This part holds the worm drive of a rotary evaporator's flask and hangs it from the lift. Origin: shaft axis at the wheel's middle; x along the shaft, 30° below level, y rearward, z toward the motor.

- Two shaft bearings, 42 mm outside, 7 mm wide, centred at x = ±16.5.
- Wheel: 53 mm diameter, 26 mm wide, fitted along z. The worm, 20.5 mm across, lies on the motor's axis at y = 34.2.
- Motor: 72 mm flange at z = 50, 32 mm pilot, four M4 screws on a 62 mm circle.
- End flanges: 57 mm at x = 28, three M3 on a 50 mm circle; 63 mm at x = -26, three M3 on 54 mm.
- Motor cover: 113 mm bore, centred at y = 20, edge at z = 63, four radial M3 screws.
- Lift side: flat face at y = 52, M5 screws at x = ±20.8, z = ±12. It carries 100 N acting at y = 0.
- Solvent drips; 1,500 a year; no tool over 30,000 euros.

Bearings, motor, cover and lift all have to sit true to one another, so one body carries every seat. I cast it in A356 by gravity: a simple permanent die suits 1,500 a year and the tool limit. The seats are then milled.

The gear chamber opens into the motor cup, so wheel and worm go in from the motor's side and the die draws the same way, with 1° of draft. One 42 mm bore runs through both cheeks, which keeps the two bearings in line.

The cup's bore is 104 mm. Its wall lies at y = 72, just outside the motor flange's edge at 70.2. A 112.8 mm spigot, 9 mm high, centres the cover.

The rear wall is only 4 to 5 mm thick over the chamber. The M5 threads therefore lie beside it, 13 mm deep in the solid cheeks. The load's 100 × 52 = 5,200 N mm comes on the top and bottom screws, 41.6 mm apart: 125 N each.

The model, in CadQuery:

```python
"""Gear housing."""

from math import cos, radians, sin, tan
import cadquery as cq


def sind(a): return sin(radians(a))


def cosd(a): return cos(radians(a))


def tand(a): return tan(radians(a))


def polar(r, *angles): return [(r * cosd(a), r * sind(a)) for a in angles]


PITCH = {2: 0.4, 3: 0.5, 4: 0.7, 5: 0.8, 6: 1, 8: 1.25, 10: 1.5, 12: 1.75, 14: 2}  # metric coarse
DRAFT = 1
MODULE = 1.25
TEETH = 40
STARTS = 2
HELIX = 8
WHEEL_R, WORM_R = MODULE * TEETH / cosd(HELIX) / 2, MODULE * STARTS / sind(HELIX) / 2
CENTRES = WHEEL_R + WORM_R
BODY_HALF, BODY_R, BODY_BACK, SPOT_X = 30, 37, 52, 28
CUP_Y, CUP_D, CUP_Z, CUP_FLOOR, CUP_TOP, SPIGOT_H, CUP_BORE = 20, 115, 42, 50, 63, 9, 104
COVER_T = 1
COVER_SCREW_Z = 67.5
COVER_SCREWS = (-30, -150, 30, 150)
MOTOR_PILOT, MOTOR_HOLES = 32, polar(31, 45, 135, 225, 315)
BEARING_D = 42
CHAMBER = 13
RING_D = 57
RING_HOLES = polar(25, 60, 180, 300)
RING_TAPPED = 8
FLANGE_D, FLANGE_X, SLEEVE_HOLES = 63, -26, polar(27, 60, 180, 300)  # the 63 mm end flange sits in a milled recess
PIVOT_HOLES = polar(24, 30, 150, 210, 330)


def holes(plane, spots, d, depth):
    return cq.Workplane(plane).pushPoints(spots).circle(d / 2).extrude(-depth)


def tapped(plane, spots, d, depth):
    return holes(plane, spots, d, depth).union(holes(plane, spots, d - PITCH[d], depth + 3 * PITCH[d]))


SPIGOT_R = CUP_D / 2 - COVER_T - 0.1
COVER_HOLES = [((x, CUP_Y + y, COVER_SCREW_Z), (x, y, 0)) for x, y in polar(CUP_D / 2, *COVER_SCREWS)]
RIGHT = cq.Plane((SPOT_X, 0, 0), (0, 1, 0), (1, 0, 0))
LEFT = cq.Plane((FLANGE_X, 0, 0), (0, -1, 0), (-1, 0, 0))
REAR = cq.Plane((0, BODY_BACK, 0), (-1, 0, 0), (0, 1, 0))
PAD_TOP, STOCK = 39, 1.5


def drafted(section, corner_radii, half, top, low, edge_radius):
    """A section across the shaft, between two cheeks that close in downward."""
    body = cq.Workplane("YZ", origin=(-half, 0, 0)).polyline(section).close().extrude(2 * half)
    for (y, z), r in zip(section[1:3], corner_radii):
        body = body.edges(cq.selectors.NearestToPointSelector((0, y, z))).fillet(r)
    narrow = half - (top - low) * tand(DRAFT)
    cheeks = (
        cq.Workplane("XZ", origin=(0, 100, 0))
        .polyline([(-narrow, low), (narrow, low), (half, top), (-half, top)])
        .close()
        .extrude(200)
    )
    return (
        body.intersect(cheeks)
        .edges()
        .filter(lambda e: abs(e.Center().x) > 1 and e.Center().z < top - 1)
        .fillet(edge_radius)
    )


def housing_casting():
    lean, floor, top = 80 * tand(DRAFT), CUP_FLOOR + STOCK, CUP_TOP + SPIGOT_H
    casting = drafted(
        [(-BODY_R - lean / 2, CUP_Z), (lean / 2 - BODY_R, -BODY_R), (BODY_BACK + 1.2, -BODY_R), (BODY_BACK + 1.2 + lean, CUP_Z)],
        (BODY_R - 2, 12), BODY_HALF, CUP_Z, -BODY_R, 4)
    cup = (
        cq.Workplane("XZ", origin=(0, CUP_Y, 0))
        .polyline([(0, CUP_Z), (CUP_D / 2 + 0.5, CUP_Z), (CUP_D / 2, top),
                   (CUP_BORE / 2 + 0.5, top), (CUP_BORE / 2, floor), (0, floor)])
        .close()
        .revolve(360, (0, 0, 0), (0, 1, 0))
        .edges(cq.selectors.NearestToPointSelector((0, CUP_Y, floor)))
        .fillet(1)
    )
    chamber = drafted(
        [(-27.3 - lean, floor), (-27.3, -30), (47, -30), (47 + lean, floor)],
        (25, 8), CHAMBER + lean, floor, -30, 2)
    return casting.union(cup).cut(chamber)


floor = cq.Plane((0, CENTRES, CUP_FLOOR), (1, 0, 0), (0, 0, 1))
spigot = (
    cq.Workplane("XY", origin=(0, CUP_Y, CUP_TOP))
    .circle(CUP_D / 2 + 2)
    .circle(SPIGOT_R)
    .extrude(SPIGOT_H)
)
body = (
    housing_casting()
    .cut(cq.Workplane(floor).circle(74 / 2).extrude(5))
    .cut(holes(floor, [(0, 0)], MOTOR_PILOT, 3))
    .cut(holes(floor, MOTOR_HOLES[:2], 4, CUP_FLOOR - CUP_Z))
    .cut(tapped(floor, MOTOR_HOLES[2:], 4, 8))
    .cut(spigot)
    .cut(cq.Workplane(RIGHT).circle((RING_D + 1) / 2).extrude(5))
    .cut(holes(RIGHT, [(0, 0)], BEARING_D, SPOT_X + BODY_HALF))
    .cut(tapped(RIGHT, [(y, -x) for x, y in RING_HOLES], 3, RING_TAPPED))
    .cut(cq.Workplane(LEFT).circle((FLANGE_D + 1) / 2).extrude(5))
    .cut(tapped(LEFT, [(y, -x) for x, y in SLEEVE_HOLES], 3, RING_TAPPED))
    .cut(cq.Workplane(REAR).center(0, PAD_TOP - 50).rect(80, 100).extrude(5))
    .cut(tapped(REAR, PIVOT_HOLES, 5, 13))
)
for at, way in COVER_HOLES:
    body = body.cut(holes(cq.Plane(origin=at, normal=way), [(0, 0)], 3, 7))

result = body
```
